The backbone of a ram that carries a probe out over a radiation phantom is yours. Lengths run forward from the drive screw's shoulder; the screw's axis is 19.5 mm above the bar's top.

On top: bearing blocks centred at -279 and +8 mm, each on two M3 screws 24 mm apart; a coupling housing from 15 to 70 mm, its motor reaching 139 mm; a nose block from 141 to 165 mm. Below: a 9 mm wide, 6.5 mm high steel rail from -283 to +17 mm, with M3 screws at 20 mm pitch; a switch target at -293 mm; the probe holder from 102 to 165 mm. Thin covers are screwed to both sides, 30 mm apart.

The rail runs in fixed carriages. At full reach the 1 kg probe hangs 312 mm ahead of them and should sink 0.5 mm at most. Drawn in, the nose takes 150 N, 154 mm ahead. Five a year.

Stiffness for little height is the task, so the bar is steel; aluminium of this section would have a third of the stiffness. Bright flat bar, 30 × 6 mm, already has the covers' width and good faces, so it is only sawn to 464 mm, drilled and tapped in a jig, and blackened. It runs from -299 mm, just behind the switch target, to the end of the nose at 165 mm.

The rail stiffens it. Under the probe's 10 N the two bend about 0.2 mm if they act as one, and 0.7 mm if they slip on each other. The bar, motor and fittings ahead of the carriages weigh another 1.3 kg and bring this to about 0.4 and 1.2 mm, against the 0.5 mm allowed. The row of M3 screws should bring it near the better figure, but that needs a test.

Under 150 N on the nose, the moment at the carriage is 23 N m. Three M3 holes in line leave the bar 126 mm³: alone it sees 183 MPa, against 235.

The rail's threads go right through the 6 mm. The covers' M3 threads enter the edges at half thickness.

Without its 32 holes the bar could hold neither rail, screw, motor nor probe. They are: on the centre line, M3 threads every 20 mm from -273 to +7 mm, an M4 thread at 124 mm and 4.5 mm holes at 23.7 and 61.7 mm; 12 mm to each side of that line, M3 threads at -278.8 and +8.2 mm; 8.5 mm to each side, 4.5 mm holes at 153 mm; and in each edge four M3 threads, 5 mm deep, every 80 mm from -255.3 to -15.3 mm.

CAD program (FreeCAD, mm):

```python
"""Ram bar: sawn flat bar with the holes for all that is screwed to it."""

import FreeCAD as App
import Part
from FreeCAD import Vector

RAM_W = 30
RAM_T = 6
RAM_TAIL = -299
RAM_NOSE = 165
M3_PITCH = 0.5
M4_CLEAR = 4.5

# at, way, d, depth, pilot
HOLES = [
    *[((x, 0, -RAM_T), (0, 0, 1), 3, RAM_T, 0) for x in range(-273, 8, 20)],  # rail
    *[((x, y, 0), (0, 0, -1), 3, RAM_T, 0) for x in (-278.8, 8.2) for y in (-12, 12)],  # bearing blocks
    *[((x, s * RAM_W / 2, -RAM_T / 2), (0, -s, 0), 3, 5, 6.5) for x in (-255.3, -175.3, -95.3, -15.3) for s in (-1, 1)],  # covers
    *[((x, 0, -RAM_T - 0.5), (0, 0, 1), M4_CLEAR, RAM_T + 1, 0) for x in (23.7, 61.7)],  # coupling housing
    *[((153, y, -RAM_T - 0.5), (0, 0, 1), M4_CLEAR, RAM_T + 1, 0) for y in (-8.5, 8.5)],  # probe holder and nose block
    ((124, 0, -RAM_T), (0, 0, 1), 4, RAM_T, 0),  # probe holder
]


def drill(piece):
    """Cuts the hole series into the piece."""
    cutters = []
    for at, way, d, depth, pilot in HOLES:
        cutters.append(Part.makeCylinder(d / 2, depth, Vector(*at), Vector(*way)))
        if pilot:
            cutters.append(Part.makeCylinder((d - M3_PITCH) / 2, pilot, Vector(*at), Vector(*way)))
    return piece.cut(cutters)


bar = Part.makeBox(RAM_NOSE - RAM_TAIL, RAM_W, RAM_T, Vector(RAM_TAIL, -RAM_W / 2, -RAM_T))
result = drill(bar)
Part.show(result)
```
